Oil mist and dust must stay out of a robot joint's electronics where a plastic cap meets the cast housing; three joints per robot make 600 seals a year. The joint between them is slanted: with z along the housing's axis, it lies at z = 110 + 0.336x mm, and the cap stops 1 mm above it on its own pillars. The housing's outline there is |x|ⁿ + |y|ⁿ = hⁿ, with h = 59.5 − 8s² mm, n = 2 + 0.45s² and s = (z − 56)/88. Its rim is 4.5 mm wide, the cap's wall 2.5 mm, both flush outside. The cap comes off for service, and its three small screws shouldn't have to press hard.

A gap held at 1 mm by pillars wants a soft seal that fills it with little force. Foam 1.5 mm thick is squeezed by a third, which takes up unevenness in casting and cap without loading the three screws. It must be a soft closed-cell foam that stands oil, such as nitrile: open cells, squeezed by only a third, would soak up the mist and let it through. Such foam presses back with about 0.05 N/mm², some 40 N for all three screws together.

The slanted joint is still a plane, so the gasket is a flat ring, cut from self-adhesive sheet to the rim's true outline. The adhesive holds it on the housing while the cap is off.

Its outer edge lies 0.2 mm inside the rim, so that nothing stands out at the seam. It is 3.6 mm wide. That leaves 0.7 mm of the 4.5 mm rim free inside, and puts 2.3 mm of the cap's 2.5 mm wall on the foam. If the ring is placed by hand and slides inward by all of that 0.7 mm, 1.6 mm of the wall still lies on it; on the far side it then stands 0.5 mm out, and is trimmed flush with a blade. Foam also suits a short run: a simple cut shape needs no mould.

The part in build123d (millimetres):

```python
"""Large cap gasket, not yet squeezed. It is drawn flat: the origin is where the housing's axis meets the slanted face (the brief's z = 110), x runs up the slope and z points square off the face, toward the cap."""

import math
from types import SimpleNamespace
from build123d import *

UP = (0, 0, 1)
DOWN = (0, 0, -1)
RIGHT = (1, 0, 0)
LEFT = (-1, 0, 0)
BACK = (0, 1, 0)
SHOULDER_Z = 147
UPPER_ARM = 427
FOREARM = 357
WRIST_OFFSET = 141
BASE_TURN, ELBOW_BEND, TOOL_TURN = 7, 68, -17
LARGE = SimpleNamespace(
    name="Large", rim=55, lip=57.5, belly=(56, 59.5), crown=51.5, full=2.45, length=144, tee=64, stub=81, blend=63, wrap=78, seam=(130, 90), band=(10, 1.5), panel=(40, 100, 30),
    # everything inside the joint
    wall=4.5, spigot=(96, 12), first=7.5, mouth=110, seam_seal=(95, 6), m=4, count=12, main_r=51, threads=16, out_r=38.5, dish=(56, 6), ledge_d=85,
    spline=(2, 14), spline_d=85, cup_d=62, race=(14, 33), hat=36, nose=24, plate=41, shelf=46, ledge=58,
    boss=(46, 30), seal=(32, 4), bearing="BEARING 6805", ring=(25, 28.8, 37, 7), front=36, rear=79, lip_d=30, wave_spring=(36.5, 32, 0.5, 80),
    stator=(45, 77), stator_d=76, shrink=0.09, gap_d=46, rotor_d=30, carrier_d=84, back=90, shaft_bore=21, flat=0.5,
    tube=(20, 16), tube_seal=(26, 4), tube_bearing="ball bearing 6704, 20 x 27 x 4", tube_ring=(20, 22.6, 27, 4),
    brake=(65, 15), brake_r=28.5, disc_d=50, code=(44, 3), reader=113, pillar_r=36, pillars=(30, 15), notch_r=30, lead=(35.5, 5.5), board=(92, 26), plug_r=38,
    cores=(3, 1.8), way_r=48.5, screws=dict(link=12, reducer=40, output=20, brake=30), torque=(125, 175),
)
SMALL = SimpleNamespace(
    name="Small", rim=38, lip=38, belly=(52, 41), crown=38, full=2.05, length=124, tee=60, stub=56, blend=47, wrap=78, seam=(109, 68), band=(8, 1.2), panel=(30,),
    # everything inside the joint
    wall=4, spigot=(65, 10), first=15, mouth=70, seam_seal=(60, 5), m=3, count=8, main_r=32, threads=8, out_r=22, dish=(32, 4), ledge_d=56,
    spline=(5, 12), spline_d=50, cup_d=35.5, race=(12, 26), hat=28.5, nose=17, plate=32, shelf=36, ledge=45,
    boss=(32, 24), seal=(26, 4), bearing=LARGE.tube_bearing, ring=LARGE.tube_ring, front=30, rear=63, lip_d=24.5, wave_spring=(26.5, 23.5, 0.3, 30),
    stator=(37, 60), stator_d=50, shrink=0.07, gap_d=32, rotor_d=24, carrier_d=55, back=71, shaft_bore=13, flat=0.5,
    tube=(12, 8), tube_seal=(18, 3), tube_bearing="ball bearing 6701, 12 x 18 x 4", tube_ring=(12, 14, 18, 4),
    brake=(42, 12.5), brake_r=18, disc_d=31, code=(28, 2.5), reader=91, pillar_r=24, pillars=(25, 20), notch_r=19, lead=(23, 3.2), board=(64, 17), plug_r=26,
    cores=(2, 1.4), way_r=32.5, screws=dict(link=10, reducer=30, output=16, brake=30), torque=(14, 36),
)
ELBOW = SimpleNamespace(rim=55, lip=55, belly=(50, 57.5), crown=53, full=2.7, length=111, tee=56, stub=70, blend=44, wrap=58, seam=(103.6, 103.6), panel=LARGE.panel, wall=4.5, pillar_r=34, port=56, end_wall=8)
CAP_GASKET = (3.6, 1.5)
DECK_Z = 740
ARM_Y = 300
ARM_PLATE = (218, 238, 15)


def polar(r, angle):
    return r * math.cos(math.radians(angle)), r * math.sin(math.radians(angle))


def girth(half, full, angle):
    """The radius of a rounded square; full is 2 for a circle."""
    return half / (abs(math.cos(angle)) ** full + abs(math.sin(angle)) ** full) ** (1 / full)


def barrel_row(s, z):
    """Half width and fullness of a housing's outline at height z: round from z = 0 to the belly, where it is widest, then more and more a rounded square up to the cap's end."""
    at, belly = s.belly
    if z < at:
        return belly + (s.lip - belly) * (1 - z / at) ** 2, 2
    share = ((z - at) / (s.length - at)) ** 2
    return belly + (s.crown - belly) * share, 2 + (s.full - 2) * share


def seam_plane(s, lift=0):
    """The slanted face between a housing and its cap: it rises toward +x."""
    return Plane((0, 0, sum(s.seam) / 2 + lift), x_dir=(2 * s.belly[1], 0, s.seam[0] - s.seam[1]), z_dir=(s.seam[1] - s.seam[0], 0, 2 * s.belly[1]))


def stub_plane(s):
    return Plane((s.stub, 0, s.tee), x_dir=UP, z_dir=RIGHT)


ELBOW_MOUTH = Plane((0, 0, 0), x_dir=RIGHT, z_dir=DOWN)
FOOT_MOUTH = Plane.XY.offset(SHOULDER_Z - LARGE.tee)


def seam_outline(s, inward):
    """The edge of a housing's slanted face, in that face's plane, as a run of arcs."""
    seam, marks = seam_plane(s), []
    for angle in range(0, 360, 10):
        z = seam.origin.Z
        for _ in range(4):
            x, y = polar(girth(*barrel_row(s, z), math.radians(angle)) - inward, angle)
            z = seam.origin.Z - x * seam.z_dir.X / seam.z_dir.Z
        marks.append(tuple(seam.to_local_coords(Vector(x, y, z)))[:2])
    return Face(Wire([Edge.make_three_point_arc(*(marks + marks[:1])[k:k + 3]) for k in range(0, len(marks), 2)]))


def at(origin, x_dir=RIGHT, z_dir=UP):
    return Plane(origin, x_dir=x_dir, z_dir=z_dir).location


FOOT_AT = Pos(0, ARM_Y, DECK_Z + ARM_PLATE[2])
ARM = FOOT_AT * Rot(0, 0, BASE_TURN)
ELBOW_AT = Vector(-LARGE.stub, 0, SHOULDER_Z + UPPER_ARM)
FORWARD = Vector(0, -math.sin(math.radians(ELBOW_BEND)), math.cos(math.radians(ELBOW_BEND)))
WRIST_AT = Vector(-WRIST_OFFSET, 0, ELBOW_AT.Z) + FORWARD * FOREARM
LARGE.joints = [ARM * at((0, 0, SHOULDER_Z - LARGE.tee), LEFT, UP), ARM * at((-LARGE.stub, 0, SHOULDER_Z), UP, LEFT), ARM * at(ELBOW_AT, DOWN, LEFT)]
SMALL.joints = [
    ARM * at(WRIST_AT + Vector(SMALL.stub, 0, 0), -FORWARD, RIGHT),
    ARM * at(WRIST_AT - Vector(0, SMALL.tee, 0), RIGHT, BACK),
    ARM * at(WRIST_AT - Vector(0, SMALL.tee + SMALL.stub, SMALL.tee), BACK, UP),
]
ELBOW.joints = [ARM * at(ELBOW_AT, FORWARD, RIGHT)]
TOOL_FLANGE = SMALL.joints[2] * Rot(0, 0, TOOL_TURN - 90)
LARGE.sockets = [FOOT_AT * FOOT_MOUTH.location, LARGE.joints[0] * stub_plane(LARGE).location, ELBOW.joints[0] * ELBOW_MOUTH.location, *(j * stub_plane(LARGE).location for j in LARGE.joints[1:])]
SMALL.sockets = [*(j * stub_plane(SMALL).location for j in SMALL.joints[1:]), TOOL_FLANGE, SMALL.joints[0] * stub_plane(SMALL).location, ELBOW.joints[0] * stub_plane(ELBOW).location]
LARGE.outputs, SMALL.outputs = LARGE.sockets[:3], SMALL.sockets[:3]
L = LARGE
s = L

width, t = CAP_GASKET
with BuildPart() as gasket:
    extrude(seam_outline(s, 0.2), t, dir=UP)
    extrude(seam_outline(s, 0.2 + width), t, dir=UP, mode=Mode.SUBTRACT)

result = gasket.part
```
